- Anchors six guitar strings to the body's tail.
- Datum: the tail's top edge, on the middle line.
- Body: tail face flat, 60 mm wide and 102 mm high, with a wooden block behind. The soundboard rises 2° forward from the edge, and a 2 mm felt pad lies on it.
- Strings: on six riveted posts with 2.5 mm stems and 6 mm heads, 10.8 mm apart across. The strings run to a bridge 165 mm forward and 23 mm up.
- Load: 100 N per string, for good.
- The block has pilot holes for four 3 mm countersunk wood screws, 14 mm either side of the middle and 22 and 42 mm down. A strap button's 3.5 mm screw goes in on the middle, 46 mm down.
- A wooden panel, 30 x 59 mm, is glued on top.
- Bright finish; no dies made for one product.
- 1,000 a year.

One strip of 2 mm brass C260, punched, folded, tumbled and chromed, needs no die of its own. Soft brass takes the fold's 2 mm inside radius.

The flange reaches 58 mm down the tail. Its screw holes stay clear of the fold. The plate widens from 48 mm at the fold to the scalloped front edge, where 8 mm of metal surrounds each post's centre. The posts are staggered by 12 mm. Two embossed ribs, 1.5 mm high, stiffen the plate lengthwise.

A 30 mm window over the fold leaves two strips of 9 mm. In tension they see 600 / (2 x 9 x 2) = 17 MPa.

Bending is the weak point. The plate rises at 5°, nearly in line with the strings, which climb at 7 to 8°. Their pull still passes about 2.1 mm below the strips' middle: 600 x 2.1 / 12 mm³ = 105 MPa. With the tension that is close to soft brass's yield, so the fold must be tested under load.

The part in CadQuery (millimetres):

```python
"""Tailpiece. The origin is on the fold's axis, 2 mm forward of the tail's top edge; y runs forward and z up."""

import math

import cadquery as cq

BASS, TREBLE = -1, 1
PLAY = 0.1
BRIDGE_PITCH = 10.8
TAIL_W, LOBE_R = 48, 8
TAIL_T = 2
TAIL_RISE = 5
FOLD_R = 2
FLANGE_L = 58
FLANGE_R = 8
POST_Y, POST_STEP = 75, 12  # the rim stays flat round the posts
RIB_X, RIB_Y, RIB_W, RIB_H = 19.5, (17, 68), 2.5, 1.5
INSERT_W = 30
WINDOW_Y = 10.5
WINDOW_DROP = 8
POST_STEM = 2.5
TAIL_SCREWS = [(-14, 22), (14, 22), (-14, 42), (14, 42)]
TAIL_SCREW = (3, 16)
SINK_D = 6.2
STRAP_DROP = 46
STRAP_SCREW = (3.5, 25)
STRINGS = [k - 2.5 for k in range(6)]
POSTS = [(s * BRIDGE_PITCH, POST_Y + (2.5 - abs(s)) * POST_STEP) for s in STRINGS]
FLANK = cq.Vector(POSTS[-1][0] + LOBE_R - TAIL_W / 2, POST_Y).normalized()
FLANK_END = (POSTS[-1][0] + LOBE_R * FLANK.y, POST_Y - LOBE_R * FLANK.x)


def fold_line(radius):
    """Up the tail and round the fold's axis to the plate, as (y, z)."""
    bend = math.radians(90 - TAIL_RISE)
    middle = (-radius * math.cos(bend / 2), radius * math.sin(bend / 2))
    end = (-radius * math.cos(bend), radius * math.sin(bend))
    tip = (end[0] + PLAY * math.sin(bend), end[1] + PLAY * math.cos(bend))
    return (-radius, -FLANGE_L), (-radius, 0), middle, end, tip


def flange():
    foot, spring, middle, end, tip = fold_line(FOLD_R)
    outer_foot, outer_spring, outer_middle, outer_end, outer_tip = fold_line(FOLD_R + TAIL_T)
    back = cq.Workplane("XZ", origin=(0, -FOLD_R - TAIL_T, 0))
    return (
        cq.Workplane("YZ")
        .moveTo(*foot)
        .lineTo(*spring)
        .threePointArc(middle, end)
        .lineTo(*tip)
        .lineTo(*outer_tip)
        .lineTo(*outer_end)
        .threePointArc(outer_middle, outer_spring)
        .lineTo(*outer_foot)
        .close()
        .extrude(TAIL_W / 2, both=True)
        .faces("<Z")
        .edges("|Y")
        .fillet(FLANGE_R)
        .copyWorkplane(back)
        .pushPoints([(x, -drop) for x, drop in TAIL_SCREWS])
        .cskHole(TAIL_SCREW[0] + 0.4, SINK_D, 90)
        .copyWorkplane(back)
        .pushPoints([(0, -STRAP_DROP)])
        .hole(STRAP_SCREW[0] + 0.5)
    )


def tail_face():
    """The plate from the fold to the scalloped edge."""
    outline = [
        (-TAIL_W / 2, 0),
        (TAIL_W / 2, 0),
        FLANK_END,
        *[(x, y + LOBE_R - 1) for x, y in POSTS[::-1]],
        (-FLANK_END[0], FLANK_END[1]),
        (-TAIL_W / 2, 0),
    ]
    return cq.Sketch().polygon(outline).push(POSTS).circle(LOBE_R).reset().clean()


def emboss(z):
    """The ribs, as they stand on the height z."""
    width = RIB_W + 2 * RIB_H
    return (
        cq.Workplane("XY", origin=(0, 0, z))
        .pushPoints([(side * RIB_X, sum(RIB_Y) / 2) for side in (BASS, TREBLE)])
        .slot2D(RIB_Y[1] - RIB_Y[0] + width, width, 90)
        .extrude(RIB_H, taper=45)
    )


def on_fold(part):
    """The part, moved from the XY plane to the rising plate's underside."""
    return part.translate((0, 0, FOLD_R)).rotate((0, 0, 0), (1, 0, 0), TAIL_RISE)


posts = (
    cq.Workplane("XY", origin=(0, 0, -2 * TAIL_T))
    .pushPoints(POSTS)
    .circle(POST_STEM / 2 + 0.05)
    .extrude(4 * TAIL_T)
)
plate = (
    cq.Workplane("XY")
    .placeSketch(tail_face())
    .extrude(TAIL_T)
    .union(emboss(TAIL_T))
    .cut(emboss(0))
    .cut(posts)
)
window = cq.Workplane("XY").box(INSERT_W, 2 * WINDOW_Y, 4 * TAIL_T)  # window over the fold

result = (
    flange()
    .union(on_fold(plate))
    .cut(on_fold(window))
    .cut(cq.Workplane("XY").box(INSERT_W, WINDOW_Y, 2 * WINDOW_DROP))
)
```
